A cart's rear wheel turns on two sealed ball bearings, 17 x 40 x 12 mm. An M12 nut on the axle clamps the whole stack endways. This part carries the clamping force from one inner ring to the other, so that the balls don't.

- The outer rings' shoulders in the hub are 36 mm apart.
- The inner rings are 24.4 mm across at their faces. Nothing may touch seals or outer rings.
- The axle is 16.95 mm thick and is pushed through after the bearings are in, when this part can no longer be reached.
- Between the bearings the hub narrows to a 23.5 mm bore.
- The space is closed, but damp may get in.
- Yearly need: 100.

The length is 36.1 mm with a tolerance of +0.1/-0, which covers shoulders up to 36.1 mm apart. A sleeve of 36 mm, the same as between the hub's shoulders, would leave nothing for tolerances: with shoulders 36.1 mm apart it would be 0.1 mm short, and the nut would draw the inner rings together and load the balls sideways. The second bearing is pressed in only until its inner ring meets the sleeve, even if its outer ring stops just short of the shoulder.

Both diameters come from the blind assembly. At 23 mm outside, the sleeve can drop only 0.25 mm off centre in the hub's 23.5 mm bore. Its own bore of 17.5 mm leaves 0.275 mm around the axle. Even fully dropped, it therefore lets the axle through. The 23 mm also stays inside the inner rings' 24.4 mm faces, clear of the seals.

It is turned from S235 bar, with both ends faced square so that they don't tilt the bearings. The edges are broken by 0.5 mm to guide the axle in. Zinc plating protects it from damp, as it can't be wiped or greased once it is in the wheel.

The model, in CadQuery:

```python
"""Hub spacer."""

import cadquery as cq

BREAK = 0.5  # lead-in chamfer of turned pieces
WHEEL_BEARING = (17, 40, 12)  # 6203
HUB_IN, HUB_OUT = -26, 34  # hub faces, from the wheel's middle plane
SPACER_EXCESS = 0.1  # the spacer is this much longer than the hub's shoulders are apart; its length has a tolerance of +0.1/-0


def sleeve(d, bore, length):
    """The section of a sleeve with all four edges broken."""
    a, b, c = bore / 2, d / 2, BREAK
    return [(a + c, 0), (b - c, 0), (b, c), (b, length - c), (b - c, length), (a + c, length), (a, length - c), (a, c)]


HUB_SPACER = (23, WHEEL_BEARING[0] + 0.5, HUB_OUT - HUB_IN - 2 * WHEEL_BEARING[2] + SPACER_EXCESS)
profile = sleeve(*HUB_SPACER)

result = cq.Workplane("XZ").polyline(profile).close().revolve(360, (0, 0), (0, 1))
```
